A multibeam sonar hangs under the lowered mast of a survey boat, and its aim must return after every removal. This part ends the mast, a square 6061 tube 100 mm wide with 3 mm walls, and carries the sonar's 100 mm square foot. At assembly the tube is lowered, with this part welded on, through guides with a 100.5 mm square opening. The foot has four M6 clearance holes on an 80 mm square and two 4 mm locating holes, 40 mm to either side of the centre, and a 14 mm cable boss that rises 16 mm from its middle. The head weighs up to 10 kg, reaches 87 mm down and meets 220 N of drag. Always under water in use; 20 a year.

Drag at half the head's depth gives about 220 × 0.044 = 10 N·m. With the weight, each M6 screw carries under 100 N, so accuracy matters more than strength here.

The plate is 8 mm 6061-T6, laser-cut and tumbled, 99 mm square so that a weld fits round it at the tube's end. The weld is dressed flush with the tube, to pass the guides; even 0.5 mm of it left all round bears only about 2 MPa. Its thickness gives the M6 threads 1.3 diameters, and resists warping.

Two locating pins fix the aim. One seat is reamed 4 mm for a round dowel. The other is 3 mm, for the shank of a diamond-headed pin that sets only the heading and leaves play along the line between the two. The different shanks also keep the pins from being swapped. But the sonar's holes are symmetrical, so its foot also seats half a turn round, 180 degrees off its aim, and no pin or screw in those holes can prevent that. So an arrow on the plate's forward edge, 6 mm wide and 0.5 mm deep, points down at the joint, and the sonar's designer is asked for a matching one on the forward edge of the foot. It warns but doesn't block, so the fitter checks that the two arrows meet before the screws go in. Threads and seats are cut after welding, square to the tube, because the weld would move them. The arrow is engraved then too, in the lower half of the edge, clear of the weld.

A 60 mm opening clears the cable boss.

The part in FreeCAD (millimetres):

```python
"""Sonar flange. The tube's end meets z = 0, and the sonar's foot z = -8. The bow points to -x."""

import FreeCAD as App
import Part
from FreeCAD import Vector

DOWEL_D = 4
DIAMOND_SHANK = 3
MAST_CORNER = 6
STRUT_W = 100
SONAR_FLANGE_T, SONAR_SCREW = 8, 40
SONAR_DOWELS = [(0, s * SONAR_SCREW) for s in (-1, 1)]
UP, FORE = Vector(0, 0, 1), Vector(-1, 0, 0)
SIDES = (-1, 1)


def corners(x, y):
    return [(i * x, j * y) for i in SIDES for j in SIDES]


def rod(d, z0, z1):
    return Part.makeCylinder(d / 2, z1 - z0, Vector(0, 0, z0))


def slab(l, w, r, z0, z1):
    box = Part.makeBox(l, w, z1 - z0, Vector(-l / 2, -w / 2, z0))
    upright = [e for e in box.Edges if e.BoundBox.ZLength > (z1 - z0) / 2]
    return box.makeFillet(r, upright)


def holes(d, points, way, depth):
    """Holes that enter at the points, on a face that looks along way."""
    return [Part.makeCylinder(d / 2, depth, Vector(*p), way * -1) for p in points]


def pin_seats(points, z, depth):
    """Reamed for a sensor's round dowel and for the shank of its diamond pin."""
    seats = []
    for d, (x, y) in zip((DOWEL_D, DIAMOND_SHANK), points):
        seats += holes(d, [(x, y, z)], UP, depth)
    return seats


flange = slab(STRUT_W - 1, STRUT_W - 1, MAST_CORNER, -SONAR_FLANGE_T, 0)
flange = flange.cut(rod(60, -SONAR_FLANGE_T, 0))
for hole in holes(6, corners(SONAR_SCREW, SONAR_SCREW), UP, SONAR_FLANGE_T):
    flange = flange.cut(hole)
for seat in pin_seats(SONAR_DOWELS, 0, SONAR_FLANGE_T):
    flange = flange.cut(seat)

# An arrow on the forward edge points down at its match on the sonar's foot; engraved after welding
x, z = -(STRUT_W - 1) / 2, 0.5 - SONAR_FLANGE_T
tip = Vector(x, 0, z)
arrow = Part.Face(Part.makePolygon([tip, Vector(x, -3, z + 3.5), Vector(x, 3, z + 3.5), tip]))
flange = flange.cut(arrow.extrude(FORE * -0.5))

result = flange
Part.show(result)
```
